A 37 kg motor of size IEC 100L hangs by its feet, shaft down, on an upright plate inside a rebar bender, and has to slide sideways on it to tension three belts. The plate bridges the 295 mm between a post and a leg, and is welded to both; the motor's four M10 bolts form a rectangle 160 mm wide and 140 mm high whose middle is normally 147 mm from the post, and which must be able to move 32 mm toward the post and 46 mm away. The belts run 169 mm below that middle and at a stall pull with 1,350 N (40.4 N m / 45 mm × 1.5 for the slack side), at 37 degrees to the plate and away from it, in a damp, dusty enclosure; 600 a year.

Belt pull bends this plate, so I start there. Of the 1,350 N, 1,350 × 0.6 = 810 N pulls away from the plate, and its low line of action puts 810 × 239 / 140 = 1,380 N on the lower pair of bolts. At 67 mm from the held ends that is 690 × 67 = 46 N m.

The weakest strip lies between window and lower edge, 49 mm wide without the slot. At 8 mm thick this alone gives 46,000 / (49 × 8² / 6) = 88 MPa, which leaves room for the sideways pull; 5 mm plate would already see about 225 MPa, next to S235's yield.

The plate is laser cut, 295 × 210 mm, and stays flat. Four slots, 11 mm wide and 89 mm long, give the M10 bolts their 78 mm of travel. They are set 7 mm off the motor's normal place, since it moves further away from the post than toward it. A 110 × 90 mm window between them saves 0.6 kg.

The model, in build123d:

```python
"""Motor plate. IEC 100L base, slotted to tension the belts"""

from math import cos, radians, sin, sqrt
from build123d import *

def polar(radius, angle, about=(0, 0)):
    """The point at a radius and angle from another."""
    return (about[0] + radius * cos(radians(angle)), about[1] + radius * sin(radians(angle)))


CLEAR = {4: 4.5, 6: 6.6, 8: 9, 10: 11, 12: 13.5}  # ISO 273
FRAME_X = 390
ANGLE_T = 5
FAST = dict(module=2.5, pinion=17, wheel=70, face=30, web=12, hub_d=68, hub_l=40, bore=38, keys=1, z=455)
MIDDLE = dict(module=3, pinion=19, wheel=71, face=40, web=14, hub_d=84, hub_l=50, bore=48, keys=1, z=504)
SLOW = dict(module=5, pinion=14, wheel=66, face=60, web=16, hub_d=130, hub_l=70, bore=80, keys=2, z=573)
SLOW_WAY, MIDDLE_WAY, INPUT_WAY = 140, 250, 325  # from each shaft to the next


def centres(stage):
    return stage["module"] * (stage["pinion"] + stage["wheel"]) / 2


SLOW_AT = polar(centres(SLOW), SLOW_WAY)
MIDDLE_AT = polar(centres(MIDDLE), MIDDLE_WAY, SLOW_AT)
INPUT_AT = polar(centres(FAST), INPUT_WAY, MIDDLE_AT)
PULLEY_TOP = 220
BELT_CENTRES = 434
MOTOR_Y = 200
MOTOR_AT = (INPUT_AT[0] + sqrt(BELT_CENTRES**2 - (MOTOR_Y - INPUT_AT[1]) ** 2), MOTOR_Y)
MOTOR_HOLES = [(x, z) for x in (-80, 80) for z in (63, 203)]
POST_X, MOTOR_PLATE_T, MOTOR_PLATE_H = 90, 8, 210
MOTOR_PLATE_Z = PULLEY_TOP + sum(z for _, z in MOTOR_HOLES) / len(MOTOR_HOLES)
SLACKEN, TAKE_UP = 32, 46  # the motor's travel, short of gear case and leg: the belts' centres close by 25 and open by 38
MOTOR_WINDOW = (110, 90, 20)  # width, height, corner

with BuildPart() as plate:
    with BuildSketch():
        Rectangle(FRAME_X - ANGLE_T - POST_X, MOTOR_PLATE_H, align=(Align.MIN, Align.CENTER))
        with Locations(*[(round(MOTOR_AT[0]) - POST_X + x + (TAKE_UP - SLACKEN) / 2, PULLEY_TOP + z - MOTOR_PLATE_Z) for x, z in MOTOR_HOLES]):
            SlotCenterToCenter(SLACKEN + TAKE_UP, CLEAR[10], mode=Mode.SUBTRACT)
        with Locations((round(MOTOR_AT[0]) - POST_X, 0)):
            RectangleRounded(*MOTOR_WINDOW, mode=Mode.SUBTRACT)
    extrude(amount=MOTOR_PLATE_T)

result = plate.part
```
